Behind the ribs of a UAV's outer wing panel, a closing spar has to hold the four hinge brackets of the aileron. Measured along the hinge line from the panel's root joint, the panel ends at about 1,190 mm and the brackets stand at 107, 417, 797 and 1,107 mm; each is 3.04 mm thick with a shank 9 mm high and a head 13 mm high that must bear on the spar's front face, 23 mm ahead of the hinge axis. The skins' inner faces are about 27 mm apart here with the axis near the middle, the push rod can load one bracket with 290 N, and twelve spars are needed a year.

The spar is a flat strip of 7075-T6, 1.52 mm thick, cut by laser. It fills the space between the skins, so both can be bonded to its edges, and it ends about 12.5 mm short of the panel's root joint and 17.5 mm short of its tip joint.

Each bracket goes through a slot of 3.28 x 9.24 mm from the front. Its head is 13 mm high and can't follow, so a pull toward the aileron bears on metal and doesn't hang on glue alone. The bearing faces are (13 - 9.24) x 3.04 = 11.4 mm², and 290 N puts 25 MPa on them.

All four slots are cut in one setting on one straight line. That matters more than strength here, because a single thin rod has to pass through all four brackets and still turn freely.

The model, in CadQuery:

```python
"""Aileron spar. Its origin is midway between the slots, 607 mm along the hinge line from the panel's root joint;
x runs toward the root, y down and z forward."""

import cadquery as cq

BOND = 0.12  # glue line, in toughened epoxy
LUG = 9
FITTING = 3.04
HINGES = (190, 500)
SPAR = 1.52

# Corners of a web that stands between the skins
corners = [(-569.445, -13.402), (593.06, -13.401), (593.06, 13.323), (-569.445, 12.86)]

spar = (
    cq.Workplane("XY")
    .workplane(offset=-SPAR / 2)
    .polyline(corners)
    .close()
    .pushPoints([(way * x, 0) for x in HINGES for way in (-1, 1)])
    .rect(FITTING + 2 * BOND, LUG + 2 * BOND)
    .extrude(SPAR)
)

result = spar
```
